This is the hand of a vertical slide: it carries a gripper and a depth stop. Datum: cylinder axis, z = 0 at the underside of the plate it hangs from.

- Above: M4 screws at (±25, −24.5) and (±25, 22.5); 6 mm dowels at (15.5, −24.5) and (−15.5, 22.5).
- Gripper: body 27.6 × 42 centred at (15.5, −0.5), top at z −20; M4 threads with 7 mm sleeves at (7, −16) and (24, 15). Its switch, 4 wide, drops in from above at y −8 and reaches in to x 26.6.
- Behind, at y 28: a guide block with M6 screws at x −1.5 and 15.5, z −9.
- Stop: an 8 × 28 steel pin at (−23, −14.5) lands on the mould at z −111. It must be adjustable.

The 1.4 kg slide lands at 300 mm/s; allow 1.4 kN for the blow. Stay within x ±31, y −31 to 29. Sixteen yearly.

Gripper and stop need a stiff common body, so it is milled from one piece of 6061-T6, 60 × 58 × 104.5: a 20 mm shelf over the gripper and a 19 mm leg beside it, which carries the pin down. It is tumbled and anodised.

The pin sits in a reamed hole and stands 6.5 mm out of the leg. Two M6 screws from the front clamp it against a 4 mm wall. At 7 N m each presses with about 5.8 kN. With friction of 0.15 on both sides of the pin, the pair holds 2 × 2 × 0.15 × 5.8 = 3.5 kN, 2.5 times the blow.

A 41 mm wide oval window takes about 0.1 kg off the moving leg and leaves 8.5 mm on each side. Below it, a slit divides the leg's tip.

The gripper's screws are sunk 8 from above, and its sleeves sit in the shelf's underside. A notch in the shelf's end lets the switch in.

The part in CadQuery (millimetres):

```python
"""Bracket.

The origin lies 14 behind the cylinder's axis and 53 above the bracket's top: y here is the brief's y less 14, z the brief's z less 53.
"""

import cadquery as cq

# Ways to drill, along the normal of XY or XZ
UP, DOWN = 1, -1
FRONT, BACK = 1, -1
PITCH = {2.5: 0.45, 3: 0.5, 4: 0.7, 5: 0.8, 6: 1, 8: 1.25, 10: 1.5, 16: 1.5}  # M16 is the fine thread
TAP_DRILL = {2.5: 2.05, 3: 2.5, 4: 3.3, 5: 4.2, 6: 5, 8: 6.8, 10: 8.5, 16: 14.5}
CLEARANCE = {2.5: 2.9, 3: 3.4, 4: 4.5, 6: 6.6, 8: 9}
COUNTERBORE = {2.5: 4.8, 3: 6, 4: 8, 6: 11, 8: 15}
LEAD_IN = 0.5
DOWEL, REAM_STOCK, REAM_ROOM = 6, 0.2, 0.9
TIGHT, EASY = -0.02, 0.02  # an m6 dowel is pressed into one piece and slips into the other
SLEEVE_D = 7
SLEEVE_SEAT = 1.6
M4_THREAD = 10
STROKE = 30
YOKE_T = 10
YOKE_TOP = -3 - STROKE
SLIDE_W, SLIDE_FRONT, SLIDE_BACK, SLIDE_EDGE = 60, -44, 14, 2
ADAPTER_T = 10
ADAPTER_TOP = YOKE_TOP - YOKE_T
ADAPTER_SCREWS = [(x, y) for y in (-38.5, 8.5) for x in (-25, 25)]
ADAPTER_DOWELS, ADAPTER_DOWEL_DEPTH = [(15.5, -38.5), (-15.5, 8.5)], 7
BRACKET_TOP = ADAPTER_TOP - ADAPTER_T
SHELF_T, LEG_T, LEG_TIP, HEEL_Z = 20, 19, -157.5, -125
WINDOW_Y, WINDOW_W, WINDOW_Z, SLIT_Y = -15, 41, (-112.5, -97.5), (-23.5, -13.5)
STOP_X = -23
STOP_Y = -28.5
STOP_D = 8
STOP_DEPTH = 24
STOP_Z = (-141, -153)
STOP_THREAD = 14
STOP_BACKING = 3  # behind its chamfered mouth the slit is narrower by this, for the wall that the screws press the pin against
GRIPPER_SINK, LINK_THREAD, SWITCH_WAY_W, SWITCH_WAY_DEPTH = 8, 11.5, 6, 4.5
LINK_SCREWS = [(-1.5, -62), (15.5, -62)]
GRIP_X, GRIP_Y, GRIP_Z = 15.5, -14.5, BRACKET_TOP - SHELF_T
GRIP_SCREWS = [(-8.5, -15.5), (8.5, 15.5)]
SIDE_GROOVE_Y = 7.5
SHELF_SCREWS = [(GRIP_X + x, GRIP_Y + y) for x, y in GRIP_SCREWS]


def at_z(z):
    return cq.Workplane("XY", origin=(0, 0, z))


def at_y(y):
    return cq.Workplane("XZ", origin=(0, y, 0))


def pilot_depth(size, depth):
    return depth + 3 * PITCH[size]


def drill(part, plane, points, way, d, depth):
    return part.copyWorkplane(plane).pushPoints(points).circle(d / 2).cutBlind(way * depth)


def tap(part, plane, points, way, size, depth):
    part = drill(part, plane, points, way, size, depth)
    return drill(part, plane, points, way, TAP_DRILL[size], pilot_depth(size, depth))


def ream(part, plane, points, way, d, fit, depth):
    r = (d + fit) / 2
    mouth = cq.Solid.makeCone(r + LEAD_IN, r, LEAD_IN, cq.Vector(0, 0, 0), cq.Vector(0, 0, way))
    part = drill(part, plane, points, way, d + fit, depth)
    part = part.copyWorkplane(plane).pushPoints(points).cutEach(lambda loc: mouth.moved(loc), True)
    return drill(part, plane, points, way, d - REAM_STOCK, depth + REAM_ROOM)


def counterbore(part, plane, points, way, size, sink, through):
    part = drill(part, plane, points, way, COUNTERBORE[size], sink)
    return drill(part, plane, points, way, CLEARANCE[size], through)


def brick(x0, x1, y0, y1, z0, z1):
    return cq.Workplane("XY").box(x1 - x0, y1 - y0, z1 - z0, centered=False).translate((x0, y0, z0))


STOPS = [(STOP_X, z) for z in STOP_Z]
LEG_CORNERS = [(SLIDE_FRONT, LEG_TIP), (SLIT_Y[0], LEG_TIP), (SLIDE_BACK, HEEL_Z), (SLIDE_BACK, BRACKET_TOP), (SLIDE_FRONT, BRACKET_TOP)]
LEG_IN = LEG_T - SLIDE_W / 2
BACKING_Y = SLIT_Y[0] + STOP_BACKING
SLIT_CORNERS = [(-SLIDE_W / 2, SLIT_Y[0]), (STOP_BACKING - SLIDE_W / 2, BACKING_Y), (LEG_IN, BACKING_Y), (LEG_IN, SLIT_Y[1]), (-SLIDE_W / 2, SLIT_Y[1])]
SWITCH_WAY_Y = [GRIP_Y - SIDE_GROOVE_Y + way * SWITCH_WAY_W / 2 for way in (-1, 1)]

c, run_out = SLIDE_EDGE, GRIP_Z - SLIDE_EDGE

leg = cq.Workplane("YZ", origin=(-SLIDE_W / 2, 0, 0)).polyline(LEG_CORNERS).close().extrude(SLIDE_W)
window = (
    cq.Workplane("YZ", origin=(-SLIDE_W / 2, WINDOW_Y, sum(WINDOW_Z) / 2))
    .slot2D(WINDOW_Z[1] - WINDOW_Z[0] + WINDOW_W, WINDOW_W, 90)
    .extrude(LEG_T)
)
slit = at_z(LEG_TIP).polyline(SLIT_CORNERS).close().extrude(WINDOW_Z[0] - LEG_TIP)

bracket = (
    brick(-SLIDE_W / 2, SLIDE_W / 2, SLIDE_FRONT, SLIDE_BACK, LEG_TIP, BRACKET_TOP)
    .edges("|Z")
    .chamfer(SLIDE_EDGE)
    .intersect(leg)
    .cut(brick(LEG_IN, SLIDE_W, SLIDE_FRONT, SLIDE_BACK, LEG_TIP, GRIP_Z))
    .cut(window)
    .cut(slit)
)

# The leg's inner chamfer runs out under the shelf
inner_chamfer = (
    at_z(LEG_TIP)
    .polyline([(LEG_IN - c, SLIDE_FRONT), (LEG_IN, SLIDE_FRONT), (LEG_IN, SLIDE_FRONT + c)])
    .close()
    .extrude(run_out - LEG_TIP)
)
chamfer_end = cq.Solid.makeCone(c, 0, c, cq.Vector(LEG_IN, SLIDE_FRONT, run_out), cq.Vector(0, 1, 0))
bracket = bracket.cut(inner_chamfer).cut(cq.Workplane(obj=chamfer_end))

bracket = ream(bracket, at_z(LEG_TIP), [(STOP_X, STOP_Y)], UP, STOP_D, EASY, STOP_DEPTH)
bracket = tap(bracket, at_y(SLIDE_FRONT), STOPS, BACK, 6, STOP_THREAD)
bracket = tap(bracket, at_z(BRACKET_TOP), ADAPTER_SCREWS, DOWN, 4, M4_THREAD)
bracket = ream(bracket, at_z(BRACKET_TOP), ADAPTER_DOWELS, DOWN, DOWEL, TIGHT, ADAPTER_DOWEL_DEPTH)
bracket = tap(bracket, at_y(SLIDE_BACK), LINK_SCREWS, FRONT, 6, LINK_THREAD)

# Gripper's seat; its switch slides up into a notch in the shelf's end and comes out there
bracket = counterbore(bracket, at_z(BRACKET_TOP), SHELF_SCREWS, DOWN, 4, GRIPPER_SINK, SHELF_T)
bracket = drill(bracket, at_z(GRIP_Z), SHELF_SCREWS, UP, SLEEVE_D, SLEEVE_SEAT)
bracket = bracket.cut(brick(SLIDE_W / 2 - SWITCH_WAY_DEPTH, SLIDE_W / 2, *SWITCH_WAY_Y, GRIP_Z, BRACKET_TOP))

result = bracket
```
